A rover burns through its parafoil's release line with a hot coil inside a ceramic tube. The tube lies in a base on the deck, and this part closes that base. Datum: the base's middle; heights from its underside.

- Base: 26 × 22 mm, top at 5 mm. Tapped M2 holes at ±10.5 across, 1 forward of the middle.
- Tube: 6 mm outside diameter, 14 long, lying across, 6 rearward of the middle, axis 3 up. It must be kept from lifting, without being squeezed.
- Bare 7.4 V terminals, 6 forward of the middle and ±5.5 across, tops at 4.5 up. The wing's cloth must not touch them.
- In a fault the tube warms by up to 100 K for a short time.
- Landing: 300 g; the tube weighs 0.8 g.
- Two a year.

The tube's top stands 1 mm above the base, so a plain cover would rest on the ceramic. I cut a slot over it instead. At the underside of the lid the tube is 4.5 mm wide; the slot is 4.8, so its edges lie just clear of the tube and catch it after about 0.2 mm of lift. At 300 g that takes only 2.4 N. The slot is 17.6 mm long, 1.8 longer than the tube at each end.

The rest of the lid is closed and covers both terminals' rings, with 0.5 mm over their screws. Their crimps stand beside the lid and need insulating sleeves. It has the base's outline, 26 × 22 mm, and two 2.4 mm holes for M2 screws.

Phenolic laminate insulates and doesn't melt when the tube gets warm, as many plastics would. At 1 mm thick the lid ends level with the tube's top, so the tube doesn't stand up to catch the cloth; on the lid only the two small screw heads do. It is flat, so it is drilled and routed from sheet, without tooling.

The model, in CadQuery:

```python
"""Cutter lid. Holds the tube down, and keeps the wing's cloth off the terminals.

Drawn about the base's middle, x across and y rearward; z = 0 is the lid's underside, 5 mm above the base's underside.
"""

import cadquery as cq

CORNER_R = 2
M2_CLEAR = 2.4


def pair(at, x=0, y=0):
    return [(at[0] + side * x, at[1] + side * y) for side in (-1, 1)]


CUTTER_L = 26
CUTTER_W = 22
LID_T = 1
LID_SCREW = (10.5, -1)
COIL_Y = 6
TUBE_L = 14
LID_SLOT_W = 4.8
LID_SCREWS = pair((0, LID_SCREW[1]), LID_SCREW[0])
WINDOW_R = 1.8


def rounded_window(at, width, depth, radius):
    return (
        cq.Workplane("XY")
        .center(*at)
        .rect(width, depth)
        .extrude(LID_T)
        .edges("|Z")
        .fillet(radius)
    )


def tube_slot(width):
    return rounded_window((0, COIL_Y), TUBE_L + 2 * WINDOW_R, width, WINDOW_R)


lid = (
    rounded_window((0, 0), CUTTER_L, CUTTER_W, CORNER_R)
    .cut(tube_slot(LID_SLOT_W))
    .cut(cq.Workplane("XY").pushPoints(LID_SCREWS).circle(M2_CLEAR / 2).extrude(LID_T))
)

result = lid
```
